Needed: the shaft of a stepper motor whose rotor has a ring magnet, magnetised along the axis, between two steel cores. Anything magnetic through the middle would bleed its flux away. Take z = 0 at the magnet's middle, output end positive.

- Cores: bore 10.5, length 12.5, pressed on from opposite ends. Their inner faces must stop 3.1 apart without pressing on the magnet, which is 3 thick with a 13 bore.
- Ball bearings: bore 8, width 7, inner rings from z = 19 to 26 and from −17 to −24.
- Output: 6.35 +0/−0.013, ending at z = 46.6, in a clamp coupling.

The tip sees 75 N sideways while turning and 15 N inwards, and the shaft passes 1.26 Nm. The rotor has 0.07 mm of radial air gap, so the fits must run true to each other. We make 100,000 a year.

Stainless 303 is non-magnetic and turns freely, so it suits both the magnet and the lathe. The bar is 12.7 mm, and an untouched 3.1 mm length of it stays as the collar. The cores stop against it, so the press force never reaches the magnet, which slips over it with 0.15 mm all round.

Each core first slides over a 10.4 mm guide, then meets a short cone and its 10.515 mm seat, 0.015 mm tight. The guide ends in the bearing's shoulder, and the journals are 8.004 mm.

The output end is the weak section. At its root, 20.6 mm from the tip, 75 N gives 61 MPa of bending; with the torque the combined stress is 75 MPa. A 0.4 mm fillet eases that corner.

Both core seats, both journals and the output are ground in one centreless plunge, which keeps them true to each other. Reliefs 0.2 mm deep at the shoulders give the wheel room.

The model, in FreeCAD:

```python
"""Shaft. z = 0 is the middle of the collar; the output end is up."""

import math

import FreeCAD as App
import Part
from FreeCAD import Vector

FRONT_L = 10
STACK_L = 32
OUTPUT_D, OUTPUT_L = 6.35, 20.6
EDGE = 0.3
BEARING_BORE = 8
BEARING_W = 7
JOURNAL_D = BEARING_BORE + 0.004
CORE_L, CORE_BORE = 12.5, 10.5
CORE_SEAT_D = CORE_BORE + 0.015  # both ground to IT5; the fit tightens as the motor warms
GUIDE_D, LEAD_IN_L = 10.4, 0.4  # a core slides over the guide and meets its seat on a cone
MAGNET_T = 3
BOND = 0.05
COLLAR_D, COLLAR_W = 12.7, MAGNET_T + 2 * BOND  # inside the magnet; it stops both cores and takes the press's force
SHAFT_CHAMFER, STEP_CHAMFER, SHAFT_FILLET, RELIEF_W, RELIEF_DEPTH = 0.5, 0.2, 0.4, 0.9, 0.2
STACK_END = FRONT_L + STACK_L
MIDDLE = FRONT_L + STACK_L / 2
REAR_BEARING_AT = STACK_END + 1
SHAFT_END = REAR_BEARING_AT + BEARING_W


def shaft_half(length):
    """The outline (radius, height) from the collar out over a core's seat and its guide to the end of a journal."""
    journal, guide, seat, collar = JOURNAL_D / 2, GUIDE_D / 2, CORE_SEAT_D / 2, COLLAR_D / 2
    stop, shoulder = COLLAR_W / 2, length - BEARING_W
    return [
        (collar, stop - STEP_CHAMFER),
        (collar - STEP_CHAMFER, stop),
        # grinding relief
        (seat - RELIEF_DEPTH, stop),
        (seat - RELIEF_DEPTH, stop + RELIEF_W),
        (seat, stop + RELIEF_W),
        (seat, stop + CORE_L),
        (guide, stop + CORE_L + LEAD_IN_L),
        (guide, shoulder - STEP_CHAMFER),
        (guide - STEP_CHAMFER, shoulder),
        # grinding relief
        (journal - RELIEF_DEPTH, shoulder),
        (journal - RELIEF_DEPTH, shoulder + RELIEF_W),
        (journal, shoulder + RELIEF_W),
        (journal, length - EDGE),
        (journal - EDGE, length),
    ]


output, tip = OUTPUT_D / 2, MIDDLE + OUTPUT_L
rear_end = MIDDLE - SHAFT_END

# Up the outside, from the rear end to the foot of the output
outside = [Vector(0, 0, rear_end)]
outside += [Vector(r, 0, -h) for r, h in reversed(shaft_half(SHAFT_END - MIDDLE))]
outside += [Vector(r, 0, h) for r, h in shaft_half(MIDDLE)]
outside.append(Vector(output + SHAFT_FILLET, 0, MIDDLE))

# Fillet at the foot of the output
sag = SHAFT_FILLET * (1 - math.sqrt(0.5))
fillet = Part.Arc(
    Vector(output + SHAFT_FILLET, 0, MIDDLE),
    Vector(output + sag, 0, MIDDLE + sag),
    Vector(output, 0, MIDDLE + SHAFT_FILLET),
).toShape()

# Over the output and back down the axis
inside = [
    Vector(output, 0, MIDDLE + SHAFT_FILLET),
    Vector(output, 0, tip - SHAFT_CHAMFER),
    Vector(output - SHAFT_CHAMFER, 0, tip),
    Vector(0, 0, tip),
    Vector(0, 0, rear_end),
]

profile = Part.Wire(Part.makePolygon(outside).Edges + [fillet] + Part.makePolygon(inside).Edges)
result = Part.Face(profile).revolve(Vector(0, 0, 0), Vector(0, 0, 1), 360)
Part.show(result)
```
